- Carries torch rotation from a belt pulley to a bevel gear in a robot wrist.
- All positions run from the inner end of the tail bearing:
  - tail bearing, 5 x 11 x 5 mm: 0 to 5 mm
  - bevel gear, D-shaped 7 mm bore with the flat 0.7 mm deep: 28.8 to 35 mm
  - setting shim, 8.1 mm bore: 35 to 36 mm
  - main bearing, 8 x 19 x 6 mm: 36 to 42 mm
  - lip seal for a 10 mm shaft: 42.1 to 45.1 mm
  - pulley, 8 mm bore, held by a set screw: 46.3 to 52.7 mm
- Gear, shim and bearings go on from the tail end, the pulley from the other.
- Peak torque 2.6 N m, reversing, at up to 500 rpm.
- Grease inside the seal, dry outside.
- Quantity: 400 a year.

Everything but the pulley is threaded on from the tail, so the shaft grows in steps from that end: 5, 5.5, 7, 8 and 10 mm. Each piece passes freely over the smaller steps before it reaches its seat.

The 10 mm step does three jobs. It is the shoulder for the main bearing, the track for the seal, and the stop for the pulley, for which the shaft drops back to 8 mm.

Torque runs only from pulley to gear. It twists the 7 mm gear seat with 16 × 2600 / (π × 7³) ≈ 39 MPa, somewhat more with its flat.

The weakest place is the 5.5 mm neck beside the gear, which bends. At their mean radius of 10.6 mm the teeth push with 2600 / 10.6 ≈ 245 N, 9.6 mm from the middle of the main bearing. The bearings stand 36.5 mm apart, so the tail bearing takes 245 × 9.6 / 36.5 ≈ 64 N, and the neck, 26.3 mm from it, 32 × 64 × 26.3 / (π × 5.5³) ≈ 103 MPa. The belt's pull, some 150 N at 7.5 mm beyond the main bearing, can raise that to about 150 MPa. Even doubled by the sharp step, this is below the 500 MPa or so that quenched and tempered 42CrMo4 bears in reversed bending, so the bores of the bearings and the gear set the sizes.

The bearing seats are 0.008 mm over size and the gear seat 0.02 mm, for press fits. The pulley seat is 0.02 mm under, so that it slides on. Two milled flats pass the torque. The rest is turned from 12 mm bar. The bearing seats and the seal's track are then ground: turning does not surely hold 0.008 mm, and its fine spiral can pump grease past the lip.

The part in FreeCAD (millimetres):

```python
"""Cross shaft, along z. The inner end of the tail bearing, from which the brief counts, lies at z = 20."""

import FreeCAD as App
import Part
from FreeCAD import Vector

TIGHT = 0.02  # goes onto a seat that is pressed, and comes off the pulley's, which slides
SEAT = 0.008  # the interference of a ball bearing's seat


def turned(outside, start=0.0, edge=0.4):
    """Half section for a revolve about z. Steps are (diameter, end); outer corners are broken by edge."""
    loop, z = [], start
    for d, end in outside:
        loop += [Vector(d / 2, 0, z), Vector(d / 2, 0, end)]
        z = end
    loop += [Vector(0, 0, z), Vector(0, 0, start)]
    points = []
    for before, here, after in zip(loop[-1:] + loop[:-1], loop, loop[1:] + loop[:1]):
        come, go = (here - before).normalize(), (after - here).normalize()
        square = come.cross(go).y < -0.95 and here.x > 0
        size = min(edge, 0.45 * here.distanceToPoint(before), 0.45 * here.distanceToPoint(after))
        points += [here - come * size, here + go * size] if square else [here]
    return Part.Face(Part.makePolygon(points + points[:1]))


FLAT = 0.7  # on the shafts of the small pulleys and mitre gears
THRUST_BEARING = (8, 19, 6)
TAIL_BEARING = (5, 11, 5)
CROSS_SEAL = (10, 17, 3)
BELT_Y = 62
PULLEY_FACE = 10
PULLEY_LIP = 1.2
EAR_FACES = (-23, 18)
TWIST_MODULE = 0.8
TWIST_GEARS = (17, 80)
TRANSFER_Y = TWIST_MODULE * sum(TWIST_GEARS) / 2
MITRE_BORE = 7
MITRE_TOE = 10
MITRE_BACK = 16.2
MITRE_SHIM = 1
CROSS_BEARINGS = EAR_FACES[1] + 2, TRANSFER_Y + MITRE_BACK + MITRE_SHIM  # one on each side of the mitre gear


def flat_on(shaft, d, start, end):
    """Cuts a flat on the +x side of a shaft."""
    return shaft.cut(Part.makeBox(d, d, end - start, Vector(d / 2 - FLAT, -d / 2, start)))


TWIST_RECESS = (26, 4.8)
CROSS_SEAT = CROSS_BEARINGS[1] + THRUST_BEARING[2]
CROSS_STEPS = TRANSFER_Y + MITRE_TOE, TRANSFER_Y + MITRE_BACK + 0.2, CROSS_SEAT, BELT_Y - 0.5 + TWIST_RECESS[1], BELT_Y - 0.5 + PULLEY_FACE + PULLEY_LIP
CROSS_FLAT = CROSS_STEPS[3] + 0.6

(toe, gear, seat, pulley, end), (tail, _, wide) = CROSS_STEPS, TAIL_BEARING
section = turned([(tail + SEAT, CROSS_BEARINGS[0] + wide), (tail + 0.5, toe), (MITRE_BORE + TIGHT, gear), (THRUST_BEARING[0] + SEAT, seat),
                  (CROSS_SEAL[0], pulley), (8 - TIGHT, end)], start=CROSS_BEARINGS[0], edge=0.3)
shaft = section.revolve(Vector(0, 0, 0), Vector(0, 0, 1), 360)
shaft = flat_on(shaft, MITRE_BORE, toe, gear)
shaft = flat_on(shaft, 8, CROSS_FLAT, end)

result = shaft.removeSplitter()
Part.show(result)
```
